A small tank keeps a wafer gripped for a while if the loader's vacuum supply fails. You design its barrel; the end caps exist.

- Each cap has a spigot of 27.9 mm, 7 mm long, for a 28 mm bore. An O-ring 25 x 1.5 sits in a groove of 25.6 mm on it.
- The caps' flanges are 32 mm across and bear on the barrel's ends. Their feet hold these faces 68 mm apart.
- The tank lies flat, its axis 18 mm above the base plate. A lift table comes down to 41 mm above the plate.

Inside there is down to -80 kPa; outside, room air at 18 to 28 °C. The caps are pushed in by hand, and their rings must not be cut. Needed: 200 a year.

The caps set the bore at 28 mm and the length at 68 mm. Between the spigots that leaves π/4 x 2.8² x 5.4 = 33 cm³ of vacuum.

I turn the barrel from 6061 tube, because the bore is a sealing face and has to be round and smooth. It is hard anodised.

Outside it measures 32 mm, like the flanges, which makes the wall 2 mm and leaves 2 mm of air above the base plate. At -80 kPa the wall sees 0.08 x 32/(2 x 2) = 0.64 MPa, so strength does not decide its thickness.

Each end of the bore has a 0.5 mm chamfer. In its groove the O-ring stands about 25.6 + 2 x 1.5 = 28.6 mm across. The chamfer opens to 29 mm, so the ring enters before it is squeezed. A flat face 1.5 mm wide remains for the flange.

The model, in CadQuery:

```python
"""Tank shell. With the check valve, the tank keeps a wafer on the fork if the vacuum supply fails, with or without power.

Drawn standing on end: z runs along the tank's axis, and z = 0 is one end face.
"""

import cadquery as cq

LEAD_IN = 0.5
TANK_D = 32
TANK_BORE = 28
TANK_L = 68

shell = (
    cq.Workplane("XY")
    .circle(TANK_D / 2)
    .circle(TANK_BORE / 2)
    .extrude(TANK_L)
)

# A lead-in at each end of the bore.
shell = shell.edges(cq.selectors.RadiusNthSelector(0)).chamfer(LEAD_IN)

result = shell
```
